One pin should serve two places on an underwater vehicle system, so that we stock a single part: 24 a year.

In both places it passes through 25 mm reamed holes whose outer faces are 100 mm apart. Place one is a square tube with 4 mm walls; between them sits a hydraulic cylinder's eye, 90.8 mm wide and bored 25.04. The cylinder pushes with up to 26 kN. Place two is a pair of 15 mm plates, 70 mm apart, with a plastic roller between them, 69.4 mm long and bored 25.3. The roller turns freely on the pin under a light load.

The pin must go in from one side, stay put under vibration, and come out on deck after months in seawater. Keep within 15 mm of the outer face at either end.

Heavy load in one place and a running surface in the other both suit a plain turned pin. The cylinder's eye nearly fills the tube, so its force crosses into the walls over a 0.6 mm gap at each side and mostly shears the pin: at the tapped end, where the M8 hole leaves 438 mm² of the shank's 488, 13 kN makes 30 MPa. Stainless 316 carries that and resists the sea.

The shank is 24.94 mm, which leaves 0.06 mm in the reamed holes, so the pin can be drawn by hand. It is exactly 100 mm long, and a 1 mm chamfer leads it in. A head 35 mm across and 6 mm thick stops it at one side.

The other end is tapped M8, 24 mm deep, for a screw that holds a retaining disc. If salt has set the pin fast, take off the screw and disc and drive it out from this end, head first, with a 20 mm drift. A puller in the thread would only draw the head harder against its face.

CAD program (CadQuery, mm):

```python
"""Short pin."""

import cadquery as cq

RAM_PIN_D = 25
PIN_PLAY = 0.06
RAM = 100


def pivot_pin(d, grip):
    """A headed pin whose far end takes a cap and a screw."""
    r = (d - PIN_PLAY) / 2
    return (
        cq.Workplane("XZ")
        .polyline([
            (0, 6), (d / 2 + 4, 6), (d / 2 + 5, 5), (d / 2 + 5, 0),
            (r, 0), (r, 1 - grip), (r - 1, -grip), (0, -grip),
        ])
        .close()
        .revolve(360, (0, 0, 0), (0, 1, 0))
        .faces("<Z")
        .workplane(origin=(0, 0, -grip))
        .hole(8, 24)
    )


result = pivot_pin(RAM_PIN_D, RAM)
```
